The boom is a long box of 12 mm S355 plate whose corners are welded from outside only. In eight places the corner seam needs something behind it, so that molten metal cannot run into the box where the plates gape.

- Side plates and top or bottom plates meet at 90°.
- At least 500 mm of seam is to be backed in each place.
- The corner runs straight for 600 mm or more there; beyond that come baffles or the bend of the knee.
- The piece is fixed to the side plate before the box is closed, and stays inside for good.

It has no share in the boom's strength and should add little weight. Eight per boom, 320 a year.

Rolled angle already has the shape of the corner: one leg lies on the side plate, the other on the top or bottom plate, and the seam's root is covered from both directions. A flat strip would cover only one of them.

I take S355 like the boom, since the seam may melt into it. Legs of 25 × 25 mm are wide enough to tack along the edge, away from the seam. With 3 mm of thickness one piece weighs about 0.6 kg, so all eight add 5 kg.

The length is 560 mm: more than the 500 asked for, and short enough to stay on the straight run without touching a baffle or the knee's bend. Both ends are sawn square. All eight are alike and fit any corner, so there is one saw setting and nothing to mix up.

The part in FreeCAD (millimetres):

```python
"""Backing angle."""

import FreeCAD as App
import Part
from FreeCAD import Vector

BACKING_ANGLE = (25, 3, 560)

leg, t, length = BACKING_ANGLE
outline = [(0, 0), (leg, 0), (leg, t), (t, t), (t, leg), (0, leg)]
profile = Part.makePolygon([Vector(x, y, 0) for x, y in outline + outline[:1]])
piece = Part.Face(profile).extrude(Vector(0, 0, length))

result = piece
Part.show(result)
```
